- Right-hand outer edge of a vehicle's cargo deck. It supports the floor's rim and the railing above.
- Datum: the deck's middle, and the level on which the floor lies.
- Four arms of 30 mm square tube meet its inner face, 590 mm from the centre line, at 280 and 735 mm before and behind the middle. Their tops are at floor level.
- The floor laps 10 mm onto it. Five railing pads, 18 mm wide, stand from 602 to 620 mm out, at the arms and at the middle.
- The deck is 1,560 mm long.
- Tyre tops pass 90 mm below floor level.
- Worst load: 1,225 N midway between two arms.
- One per vehicle, 200 a year; mud and rain.

The top must take 10 mm of floor and an 18 mm pad side by side, with a little air between. A 30 mm wide section does that with 2 mm to spare, and it matches the arms that are welded to it. Being 30 mm deep as well, it stays 60 mm above the tyres.

I saw it square from tube with a 2 mm wall, 1,560 mm long, as long as the deck. The longest free span is 530 mm between arm faces. Taken as simply supported, 1,225 N in its middle gives 162 N m and about 87 MPa, well inside S235.

There are no holes. The floor is held elsewhere and the pads are welded on, so the tube needs only its open ends plugged. It is painted with the finished frame.

The model, in CadQuery:

```python
"""Deck edge. X points forward, Y left, Z up; the origin is the tube's own middle, 605 mm to the right of the deck's middle and 15 mm below the level on which the floor lies."""

import cadquery as cq

TUBE, TUBE_R = 30, 3  # square tube of all frames
FRAME_WALL = 2
HULL_X = 780

length, wall = 2 * HULL_X, FRAME_WALL
bore = TUBE - 2 * wall

outer = cq.Workplane("YZ").rect(TUBE, TUBE).extrude(length / 2, both=True).edges("|X").fillet(TUBE_R)
inner = cq.Workplane("YZ").rect(bore, bore).extrude(length / 2, both=True).edges("|X").fillet(TUBE_R - wall)

result = outer.cut(inner)
```
